Hoses for a robot's gripper run in a conduit along the outside of the upper arm. Near the shoulder the conduit needs a support that holds it off the arm.
- Arm: a flat machined pad with two tapped M8, 68 mm apart.
- Conduit clamp: 60 wide, 32 long, two M5 screws 46 apart, parallel to the line of the M8. The conduit's centre is 30 above the clamp's seat.
- The middle of the clamp's seat lies 70 mm above the pad, 62 mm to the left along the line of the M8, and 54 mm beyond that line.
- A snagged hose may tug with 200 N in any direction.
- The screws are put in from above with a straight key.
- 300 a year.

One strip of 5 mm mild steel, cut by laser and bent twice into a Z, does the job without a weld. The foot points one way and the lip the other, so nothing stands over the M8 screws and a key reaches them from above.

The 62 mm sideways step comes from the cut, not from a third bend. The web leans over as it rises and narrows from 96 mm at the foot to 64 at the lip, just wider than the clamp.

A tug acts at the conduit's centre, 100 mm above the pad and 54 mm beyond the screws, so its longest lever about their line is 114 mm: 200 N × 114 mm = 23 N m. Across the foot, at the two 9 mm holes, 78 mm of sheet is left, with a section modulus of 325 mm³. That gives about 70 MPa. The leaning web is weaker: between its two inner corners only 32 mm of sheet is left, with a section modulus of 132 mm³. The tug's longest lever about that line is 61 mm, so it bends the web with 200 N × 61 mm = 12 N m, or 92 MPa. With the twist that comes on top, the web sees about 110 MPa, against a yield of 235. The lip is tapped M5 straight into the sheet, six turns deep, so no nuts are needed. Black paint finishes it.

CAD program (CadQuery, mm):

```python
"""Low bracket. z = 0 is the arm's pad, x = 0 is midway between the M8, and their line lies at y = -28; the lip points to +y."""

import cadquery as cq

CLEAR = {3: 3.4, 4: 4.5, 5: 5.5, 6: 6.6, 8: 9, 10: 11, 12: 13.5, 14: 15.5, 16: 17.5}  # ISO 273

CLAMP_PITCH, CLAMP_SCREW = 46, 5
BRACKET_SHEET, BRACKET_RADIUS = 5, 6
base, foot, high, top, lip, straight, shift = 96, 44, 70, 64, 46, 22, -62
screws, screw = [(-34, -28), (34, -28)], 8

t, r, h, x = BRACKET_SHEET, BRACKET_RADIUS, high, shift

# The bent sheet, seen along x
strap = (
    cq.Workplane("YZ")
    .moveTo(-foot, 0)
    .lineTo(-r, 0)
    .tangentArcPoint((t, r + t), relative=False)
    .lineTo(t, h - t - r)
    .tangentArcPoint((t + r, h - t), relative=False)
    .lineTo(lip, h - t)
    .lineTo(lip, h)
    .lineTo(r + t, h)
    .tangentArcPoint((0, h - r - t), relative=False)
    .lineTo(0, t + r)
    .tangentArcPoint((-r, t), relative=False)
    .lineTo(-foot, t)
    .close()
    .extrude(150, both=True)
)

# Its outline, seen along y
left = [(-base / 2, -1), (-base / 2, straight), (x - top / 2, h - straight), (x - top / 2, h + 1)]
right = [(x + top / 2, h + 1), (x + top / 2, h - straight), (base / 2, straight), (base / 2, -1)]
outline = cq.Workplane("XZ").polyline(left + right).close().extrude(100, both=True)
strap = strap.intersect(outline)

screw_holes = cq.Workplane("XY").pushPoints(screws).circle(CLEAR[screw] / 2).extrude(t)

# Threads at their major diameter
clamp_holes = (
    cq.Workplane("XY", origin=(x, lip - 20, h - t - 1))
    .rarray(CLAMP_PITCH, 1, 2, 1)
    .circle(CLAMP_SCREW / 2)
    .extrude(t + 2)
)

result = strap.cut(screw_holes).cut(clamp_holes)
```
